- The thumb piece of a drawer catch, pushed 4 mm to the right, often with gloves, with up to 20 N.
- Datums: the left end and centre line of a slot in the drawer front, and the front's outer face.
- Slot: 19 × 8.8 mm with 1 mm corners, through 2.5 mm sheet.
- A metal hook behind the sheet moves with the button, its plate 0.3 mm from the sheet. In the slot it fills the part lower than 1.6 mm below the centre line. A spring and its seat lie on the centre line from 6 mm rightwards, up to 1.6 mm above it.
- The hook's claw stands 2.5 mm out of the front, 3 to 11 mm along, 1.6 to 6.3 mm below the centre line. It must take all pulls on the drawer.
- A 2.2 mm thread-forming screw comes from behind, 3 mm along and 1.25 mm above, reaching 5.1 mm past the hook's plate.
- 10,000 a year.

A gloved thumb needs a large face and an edge to push. The button is an arrow, about 25.5 × 21 × 4 mm, pointing the way it moves, with a hollow about 3 mm deep in its tail for the thumb. Left sharp, the two corners of the tail would be 48° edges, which can hurt a bare thumb or tear a glove, so they and the point are rounded to a radius of 0.8 mm. I mould it in PA6-GF30, which is stiff and holds a formed thread.

The stem fills what the hook and spring leave of the slot: a block 6 mm long for the screw, and a cheek 15 mm long above the spring. In the 19 mm slot that gives the 4 mm of travel. A 0.4 mm chamfer leads it in.

The back stands 0.7 mm off the front, so the metal claw bears first and the screw stays unloaded. Pockets 2 mm deep above and below the stem keep the walls even, and the lower one makes room for the claw. The 1.8 mm pilot hole is 5.7 mm deep. Draft is 1° on the body and 0.5° on the stem, and nothing is undercut.

The part in OpenSCAD (millimetres):

```openscad
// Catch button. Its back lies on z = 0. The stem fills the slot above the hook, which then cannot lift off.

$fn = 96;
eps = 0.01;

FRONT_T = 2.5;
CATCH_PLAY = 0.3;
BUTTON_GAP = CATCH_PLAY + 0.4;  // to the front plate: the hook's claw bears first, and the screw stays unloaded
DRAFT = 1;
BUTTON_TAIL = -3.5;
BUTTON_SHOULDER = 11;
BUTTON_TIP = 23;
BUTTON_H = 21;
BUTTON_T = 4;
BUTTON_HOLLOW = 4;
BUTTON_CORNER = 0.8;  // rounds the tail's corners and the point, which could hurt a thumb or tear a glove
BUTTON_BEND = BUTTON_H / 3;  // rounds the shoulders
BUTTON_EDGE = 0.5;  // rounds the front's edge
BUTTON_RIM = 2;
BUTTON_DISH = 0.4;
BUTTON_CORE = 2;  // the back is hollow above and below the stem
POCKET_CORNER = 0.4;
STEM_LEAD = 0.4;  // leads the stem into the slot
RUNNER_L = 15;  // the guide in the slot: its upper cheek is the button's, its lower one the hook's
RUNNER_H = 8.2;
RUNNER_R = 1;
CHANNEL_H = 3.2;
STEM_L = 6;
HOOK_T = 2.7;
SCREW_L = 6;
SCREW_HEAD_H = 1.8;
SCREW_PILOT = 1.8;
SCREW_AT = [STEM_L / 2, (RUNNER_H - CHANNEL_H) / 4];

stem = BUTTON_GAP + FRONT_T + CATCH_PLAY;
pilot = SCREW_L - (HOOK_T - SCREW_HEAD_H) + 0.6;

// the hollow's arc is centred on the x axis, behind the tail
hollow_r = (pow(BUTTON_HOLLOW, 2) + pow(BUTTON_H / 2, 2)) / (2 * BUTTON_HOLLOW);
hollow_x = BUTTON_TAIL + BUTTON_HOLLOW - hollow_r;

// centre of the lower arc from shoulder to tip; the upper one mirrors it
run = BUTTON_TIP - BUTTON_SHOULDER;
rise = BUTTON_H / 2;
chord = norm([run, rise]);
reach = sqrt(pow(BUTTON_H, 2) - pow(chord / 2, 2)) / chord;
side_x = (BUTTON_SHOULDER + BUTTON_TIP) / 2 - reach * rise;
side_y = -rise / 2 + reach * run;

// An outline runs counterclockwise. Its arcs go from one outward normal to another;
// a hollow arc has a negative radius.
function corner(centre, r, from, to) =
    let (n = ceil(abs(to - from) * $fn / 360))
    [for (i = [0 : n]) let (a = from + (to - from) * i / n) centre + r * [cos(a), sin(a)]];

// A large arc between two corners, without its ends, which are the corners' own
function edge(centre, r, from, to) =
    let (n = ceil(abs(to - from) * 2 * $fn / 360))
    [for (i = [1 : n - 1]) let (a = from + (to - from) * i / n) centre + r * [cos(a), sin(a)]];

// The point at height y on the hollow's arc or on the upper side's, drawn in by inset
function on_hollow(inset, y) = [hollow_x + sqrt(pow(hollow_r + inset, 2) - y * y), y];
function on_side(inset, y) = [side_x + sqrt(pow(BUTTON_H - inset, 2) - pow(side_y + y, 2)), y];

// The direction of such a point from the arc's centre
function hollow_angle(p) = atan2(p[1], p[0] - hollow_x);
function side_angle(p) = atan2(p[1] + side_y, p[0] - side_x);

// Centre of the tail's upper corner
function tail(rim) = on_hollow(rim + BUTTON_CORNER, BUTTON_H / 2 - rim - BUTTON_CORNER);

// The upper side from the normal at angle from, over the shoulder and round the tail's corner
function flank(inset, rim, from) =
    let (
        shoulder = on_side(BUTTON_BEND, BUTTON_H / 2 - BUTTON_BEND),
        bend = side_angle(shoulder)
    )
    concat(
        edge([side_x, -side_y], BUTTON_H - rim - inset, from, bend),
        corner(shoulder, BUTTON_BEND - rim - inset, bend, 90),
        corner(tail(rim), BUTTON_CORNER - inset, 90, 180 + hollow_angle(tail(rim)))
    );

// The button's outline, drawn in by rim and inset: a hollow tail for the thumb, and a point.
// The rim leaves the corners as they are.
function arrow(inset, rim = 0) =
    let (
        tip = on_side(rim + BUTTON_CORNER, 0),
        point = side_angle(tip),
        upper = flank(inset, rim, point),
        end = hollow_angle(tail(rim))
    )
    concat(
        corner(tip, BUTTON_CORNER - inset, -point, point),
        upper,
        edge([hollow_x, 0], -(hollow_r + rim + inset), 180 + end, 180 - end),
        [for (i = [len(upper) - 1 : -1 : 0]) [upper[i][0], -upper[i][1]]]
    );

// The outline of the hollow above (side = 1) or below (side = -1) the stem, drawn in by inset.
// The one below is drawn mirrored, above the x axis.
function pocket(side, inset) =
    let (
        y = side * (SCREW_AT[1] + 0.2) + (RUNNER_H + CHANNEL_H) / 4 + 0.2 + POCKET_CORNER,
        front = on_side(BUTTON_RIM + POCKET_CORNER, y),
        back = on_hollow(BUTTON_RIM + POCKET_CORNER, y)
    )
    concat(
        corner(front, POCKET_CORNER - inset, -90, side_angle(front)),
        flank(inset, BUTTON_RIM, side_angle(front)),
        edge([hollow_x, 0], -(hollow_r + BUTTON_RIM + inset),
             180 + hollow_angle(tail(BUTTON_RIM)), 180 + hollow_angle(back)),
        corner(back, POCKET_CORNER - inset, 180 + hollow_angle(back), 270)
    );

// What slides in the slot: the cheek above the spring's channel, and the stem that closes the channel's end
function guide(inset) =
    let (
        low = CHANNEL_H / 2,
        top = (RUNNER_H + CHANNEL_H) / 4 + (RUNNER_H - CHANNEL_H) / 4
    )
    concat(
        [
            [inset, -low + inset],
            [STEM_L - inset, -low + inset],
            [STEM_L - inset, low + inset],
            [RUNNER_L - inset, low + inset]
        ],
        corner([RUNNER_L - RUNNER_R, top - RUNNER_R], RUNNER_R - inset, 0, 90),
        corner([RUNNER_R, top - RUNNER_R], RUNNER_R - inset, 90, 180)
    );

// A solid through sections [z, outline], from the lowest to the highest
module loft(sections) {
    n = len(sections[0][1]);
    last = len(sections) - 1;
    polyhedron(
        points = [for (s = sections) for (p = s[1]) [p[0], p[1], s[0]]],
        faces = concat(
            [[for (i = [0 : n - 1]) i]],
            [[for (i = [n - 1 : -1 : 0]) last * n + i]],
            [
                for (k = [0 : last - 1]) for (i = [0 : n - 1])
                    let (j = (i + 1) % n, a = k * n, b = a + n)
                    each [[a + i, b + i, b + j], [a + i, b + j, a + j]]
            ]
        ),
        convexity = 6
    );
}

module button() {
    steps = 12;
    z = BUTTON_T - BUTTON_EDGE;
    inset = z * tan(DRAFT) + BUTTON_EDGE / cos(DRAFT);
    loft(concat(
        [[0, arrow(0)]],
        [
            for (i = [0 : steps])
                let (a = DRAFT + (90 - DRAFT) * i / steps)
                [z + BUTTON_EDGE * sin(a), arrow(inset - BUTTON_EDGE * cos(a))]
        ]
    ));
}

module dish() {
    slope = tan(5 * DRAFT);
    loft([
        [BUTTON_T - BUTTON_DISH, arrow(BUTTON_DISH * slope, BUTTON_RIM)],
        [BUTTON_T + eps, arrow(-eps * slope, BUTTON_RIM)]
    ]);
}

module hollow(side) {
    loft([
        [-eps, pocket(side, -eps * tan(DRAFT))],
        [BUTTON_CORE, pocket(side, BUTTON_CORE * tan(DRAFT))]
    ]);
}

module upper_hollow() {
    hollow(1);
}

module lower_hollow() {
    mirror([0, 1, 0]) hollow(-1);
}

module guide() {
    slope = tan(DRAFT / 2);
    lead_z = stem - STEM_LEAD * cos(DRAFT / 2);
    loft([
        [-stem, guide(stem * slope + STEM_LEAD)],
        [-lead_z, guide(lead_z * slope)],
        [0, guide(0)]
    ]);
}

module screw_hole() {
    translate([SCREW_AT[0], SCREW_AT[1], -stem - eps])
        cylinder(h = pilot + eps, r1 = SCREW_PILOT / 2, r2 = SCREW_PILOT / 2 - 0.05);
}

difference() {
    union() {
        difference() {
            button();
            dish();
            upper_hollow();
            lower_hollow();
        }
        guide();
    }
    screw_hole();
}
```
